A conveyor station's cabinet holds 230 V gear. Each long side needs a removable door: 240 a year, one design for both sides.

Datum: the floor under the cabinet's middle, x lengthwise, y outward.
- The legs' outer faces are at y = 328.
- The sill's underside is at z = 55 and the header's at z = 553.5; both span y = 298 to 328.
- Levelling feet stand under the sill at x = ±450.
- Tabs with M5 threads face outward along x, at y = 345, z = 110 and 470. Their faces are at x = 513.5 and -509.5.
- Stay within y = 400.

The frame is welded, so expect a few millimetres of error over its length, and the door must still fit. It has to be earthed by an M4 lead at its lower edge. Trolleys and shoes will bump it, and a dealer must be able to lift it off alone.

A shallow folded box, screwed at its ends, takes the bumps and stays light: aluminium 5052, 1.5 mm, laser-cut, bent and powder-coated. The face stands at y = 360, and from z = 512 it slopes back to the frame at 552.

Tongues reach under sill and header with 1.5 mm of play, so top and bottom need no screws. They end at x = ±415, clear of the feet.

The door is 1030 mm long. One end is screwed tight against its tabs through 6.6 mm holes. At the other end 4 mm is left to the tabs, and 10 mm holes ride on 8 mm sleeves, so an error in the frame's length does not strain the door. Turned half round, the same piece fits the other side.

A pressed-in stud in the lower fold takes the earth lead; the coat is masked there. Cut edges are broken by 0.3 mm for the hands that lift it.

CAD program (CadQuery, mm):

```python
"""Door."""

from math import atan2, cos, pi, sin, tan
import cadquery as cq

EDGE_BREAK = 0.3  # outlines are broken on both faces
BEND_NECK = 0.5  # beside a flange the blank ends this far short of the bend
TAB_HOLE = 17
SKIN_T, CREASE_R = 1.5, 5
TUBE = 30
LEG = 50
LEG_Y = 303
CABINET_LOW = 55
DOOR_HALF, DOOR_Y, DOOR_CREASE, DOOR_TOP = 515, 360, 512, 552
DOOR_SCREW_Z = (110, 470)
DOOR_STUD_Y = 342
DOOR_GAP = 1.5
DOOR_SLEEVE = (8, 8)
FOOT_X = 450
SILL_Y = LEG_Y + (LEG - TUBE) / 2
SIDES = (1, -1)
CLEAR = {3: 3.4, 4: 4.5, 5: 5.5, 6: 6.6, 8: 9, 10: 11}


def break_edges(part, t, size):
    """Chamfers where a sheet's faces meet its cut."""
    body = part.val()

    def at_cut(e):
        middle = e.positionAt(0.5)
        normals = [face.normalAt(middle) for face in e.ancestors(body, "Face")]
        return abs(normals[0].dot(normals[-1])) < 0.01 and abs(e.Length() - t) > 0.01

    return part.edges().filter(at_cut).chamfer(size)


def along_x(x):
    return cq.Workplane("YZ", origin=(x, 0, 0))


t, back, low = SKIN_T, LEG_Y + LEG / 2 + 2, CABINET_LOW - DOOR_GAP - SKIN_T
slope = atan2(DOOR_Y - back, DOOR_TOP - DOOR_CREASE)
knee = cq.Vector(back, DOOR_TOP) + cq.Vector(sin(slope), -cos(slope)) * (
    (CREASE_R + t) * tan((pi / 2 - slope) / 2) + BEND_NECK
)

skin_half = DOOR_HALF - 2 * t - 1
part = (
    along_x(-skin_half)
    .polyline([
        (SILL_Y - 12, low),
        (DOOR_Y, low),
        (DOOR_Y, DOOR_CREASE),
        (back, DOOR_TOP),
        (SILL_Y - 12, DOOR_TOP),
    ])
    .close()
    .extrude(2 * skin_half)
    .edges("|X and (not <Y)")
    .fillet(CREASE_R + t)
    .faces("|X or <Y")
    .shell(-t)
)

# Only tongues reach under sill and header
inward = cq.Vector(-cos(slope), -sin(slope))
lip = [
    (knee - inward * 8).toTuple()[:2],
    (knee + inward * 3).toTuple()[:2],
    (SILL_Y - 20, DOOR_TOP - 6),
    (SILL_Y - 20, DOOR_TOP + 6),
]
tongue = FOOT_X - 35
for s in SIDES:
    part = part.cut(
        cq.Workplane("XY", origin=(s * (tongue + DOOR_HALF) / 2, 0, 0))
        .box(DOOR_HALF - tongue, back + 3, CABINET_LOW, centered=(True, False, False))
    )
    part = part.cut(along_x(s * tongue).polyline(lip).close().extrude(s * DOOR_HALF))

# Side flanges
part = part.union(
    cq.Workplane("XY", origin=(0, back - 1, low + CREASE_R + 2 * t))
    .box(
        2 * DOOR_HALF,
        DOOR_Y - back + 1,
        DOOR_CREASE - low - CREASE_R - 4 * t,
        centered=(True, False, False),
    )
    .edges("|Z and >Y")
    .fillet(2 * t)
    .faces("|Z or <Y")
    .shell(-t)
)
for s in SIDES:
    part = part.union(
        along_x(s * DOOR_HALF)
        .polyline([
            (back - 1, DOOR_CREASE - 2 * t),
            (DOOR_Y - 5, DOOR_CREASE - 2 * t),
            (DOOR_Y - 5, DOOR_CREASE + 4),
            (back - 1, DOOR_TOP - 2),
        ])
        .close()
        .extrude(-s * t)
    )

part = break_edges(part, SKIN_T, EDGE_BREAK)

# Holes stay sharp, for the pressed-in stud
for s in SIDES:
    d = CLEAR[6] if s > 0 else DOOR_SLEEVE[0] + 2
    part = part.cut(
        along_x(s * DOOR_HALF)
        .pushPoints([(LEG_Y + LEG / 2 + TAB_HOLE, z) for z in DOOR_SCREW_Z])
        .circle(d / 2)
        .extrude(-s * t)
    )
part = part.cut(cq.Workplane("XY", origin=(0, DOOR_STUD_Y, low)).circle(4 / 2).extrude(t))  # earth stud

result = part
```
